We need the end piece that joins an air cylinder's piston rod to a cross pin. All distances are from the pin's centre, along the rod.

The pin is 8 mm and runs in a bought bronze bush, 12 mm outside and 12 mm long, which is pressed into your piece. The piece works in a slot 12.4 mm wide that is open at both ends. Its floor lies 14 mm to one side of the pin; the rod runs along it and leans at most 2° towards it. The piston rod has an M8 thread, 20 mm long, which reaches from 33 mm to 13 mm; a 4 mm lock nut goes on it first. The distance between pin and rod must be adjustable by a millimetre or two at assembly.

It pushes and pulls with 188 N all day, and sees 850 N when somebody leans on the machine. It rocks up to 12°. 24 pieces a year.

Flat bar suits it: a 12 mm thick eye, milled from S235, has 0.2 mm on each side in the 12.4 mm slot and carries the bush over its full length.

The end is rounded to 9 mm about the pin, and the eye clears the slot's floor by at least 4 mm as it rocks. That leaves 3 mm of steel on each side of the bush, 72 mm² in all, so 850 N gives 12 MPa. The body stays 18 mm wide down to its foot, 29 mm from the pin, where the lock nut bears.

The M8 thread is 18 mm deep. The rod enters 16 mm at most, since the lock nut takes the other 4 mm of its thread. To adjust, the eye is screwed outwards by up to 2 mm and the nut follows it; 14 mm then stay engaged. The last 2 mm in the eye only keep the rod's end clear of the thread's end. The drill point ends about 1.3 mm short of the bush's bore, so the hole must not be drilled deeper. The bore has a lead-in on one side for pressing the bush. The eye is blackened.

The part in FreeCAD (millimetres):

```python
"""Rod eye."""

import FreeCAD as App
import Part
from FreeCAD import Vector

DOWN = Vector(0, 0, -1)
FRONT = Vector(0, -1, 0)
PITCH = {3: 0.5, 4: 0.7, 5: 0.8, 6: 1, 8: 1.25, 10: 1.5}  # metric coarse
POINT = 0.182  # height of a 140 degree drill point, in diameters
LEAD = 0.5
EYE_R, EYE_T, EYE_L, EYE_BORE, EYE_THREAD = 9, 12, 29, 12, 18


def tapped(m, depth, way, spot):
    """A blind thread, with its core hole two pitches deeper."""
    core, floor = round(m - PITCH[m] + 0.01, 1), -depth - 2 * PITCH[m]
    thread = Part.makeCylinder(m / 2, depth, spot, -way)
    drill = Part.makeCylinder(core / 2, -floor, spot, -way)
    point = Part.makeCone(core / 2, 0, POINT * core, spot + way * floor, -way)
    return thread.multiFuse([drill, point]).removeSplitter()


def seat(d, length, way, spot):
    """A through H7 bore with a lead-in at its mouth."""
    bore = Part.makeCylinder(d / 2, length, spot, -way)
    lead = Part.makeCone(d / 2 + LEAD, d / 2, LEAD, spot, -way)
    return bore.fuse(lead).removeSplitter()


y = -EYE_T / 2
left, right = Vector(-EYE_R, y, 0), Vector(EYE_R, y, 0)
low_left, low_right = Vector(-EYE_R, y, -EYE_L), Vector(EYE_R, y, -EYE_L)
outline = Part.Wire([
    Part.Arc(left, Vector(0, y, EYE_R), right).toShape(),
    Part.LineSegment(right, low_right).toShape(),
    Part.LineSegment(low_right, low_left).toShape(),
    Part.LineSegment(low_left, left).toShape(),
])
eye = Part.Face(outline).extrude(Vector(0, EYE_T, 0))
eye = eye.cut(seat(EYE_BORE, EYE_T, FRONT, Vector(0, -EYE_T / 2, 0)))
eye = eye.cut(tapped(8, EYE_THREAD, DOWN, Vector(0, 0, -EYE_L)))

result = eye.removeSplitter()
Part.show(result)
```
